The vacuum chamber of a coater stands on a bench of steel tube. This part lies between them. Datum: the bench's front left corner, x right, y back, in mm.
- 40 mm tubes support it along the front (y = 0), left (x = 0) and rear (to y = 650). A rack begins at x = 690.
- Four 6 mm lugs below take M8 x 14 screws, at x = 60 and 670, y = 60 and 590.
- Chamber axis: x = 306, y = 290. Its floor is round behind the axis, radius 262, and runs straight forward from there to y = 97. A door flange, 540 wide, closes its front and stands on this part from y = 72 to 97. Drives under it reach 220 from the axis.
- Five M10 x 25 screws enter the floor from below, from the axis at (±235, -160), (±228, 85) and (0, 243).
- A 30 mm pipe flange passes down at (-221, 199) from the axis.
- Load: about 260 kg, estimated.
- Hoses cross it and may drip.
- Our mill takes at most 500 mm. 20 a year.

This is a 15 mm plate of 304, 689 x 650 mm. It is too large for the mill, so its outline is laser-cut and only the bolt holes are drilled. Bare stainless steel stands the drips without paint.

- **Main hole, 450 mm.** It clears the drives by 5 mm and leaves a 37 mm seat under the chamber's round rim. In front it ends in a straight edge at y = 97, so that a 97 mm strip of plate stays whole there and carries the door flange.
- **Thickness.** The right side has no tube under it. Its strip is 158 mm wide at the narrowest and spans 570 mm. With half the load at its middle: 1275 x 570 / 4 / (158 x 15²/6) = 31 MPa.
- **Chamber screws.** Five 11 mm holes. An M10 x 25 screw keeps 10 mm for the chamber's thread.
- **Frame screws.** Four M8 threads in holes 12 mm deep from below, so the top stays closed to water. The screws enter 8 mm.
- **Pipe.** A 34 mm hole passes the 30 mm flange.

The plate ends 1 mm short of the rack.

CAD program (FreeCAD, mm):

```python
"""Deck."""

import math

import FreeCAD as App
import Part
from FreeCAD import Vector

TUBE = 40
BENCH_W = 690
BENCH_D = 650
BENCH_BAY_W = BENCH_W - TUBE
FRONT_BAY = BENCH_D - 2 * TUBE
DECK_T = 15
DECK_HOLE = 450
LUG_HOLE = 20
KF = {16: (30, 17.2, 20, 16, 40), 40: (55, 41.2, 42, 38, 65)}
CX, CY = 306, 290
SEAL_Y = 72
FLANGE_T = 25
NOSE = CY - SEAL_Y - FLANGE_T
HOLD_DOWN = [(-235, -160), (235, -160), (-228, 85), (228, 85), (0, 243)]
LEFT_PORTS = 138
VENT_R = 297
CLEAR = {3: 3.4, 4: 4.5, 5: 5.5, 6: 6.6, 8: 9, 10: 11}


def polar(r, angle):
    return r * math.cos(math.radians(angle)), r * math.sin(math.radians(angle))


def corners(w, h, centre=(0, 0)):
    """Four points of a rectangle, or two if one side is nil."""
    return sorted({(centre[0] + i * w / 2, centre[1] + j * h / 2) for i in (-1, 1) for j in (-1, 1)})


def block(x, y, z):
    return Part.makeBox(x[1] - x[0], y[1] - y[0], z[1] - z[0], Vector(x[0], y[0], z[0]))


def boss(d, z, at=(0, 0), origin=(0, 0)):
    return Part.makeCylinder(d / 2, z[1] - z[0], Vector(origin[0] + at[0], origin[1] + at[1], z[0]))


DECK_BOLTS = corners(BENCH_BAY_W - 2 * LUG_HOLE, FRONT_BAY - 2 * LUG_HOLE, (TUBE + BENCH_BAY_W / 2, BENCH_D / 2))

deck = block((0, BENCH_W - 1), (0, BENCH_D), (0, DECK_T))
chamber = (CX, CY)
opening = boss(DECK_HOLE, (0, DECK_T), origin=chamber)
opening = opening.cut(block((CX - DECK_HOLE / 2, CX + DECK_HOLE / 2), (0, CY - NOSE), (0, DECK_T)))
holes = [boss(KF[16][0] + 4, (0, DECK_T), polar(VENT_R, LEFT_PORTS), chamber)]
holes += [boss(CLEAR[10], (0, DECK_T), p, chamber) for p in HOLD_DOWN]
holes += [boss(8, (0, DECK_T - 3), p) for p in DECK_BOLTS]
deck = deck.cut([opening] + holes)

result = deck
Part.show(result)
```
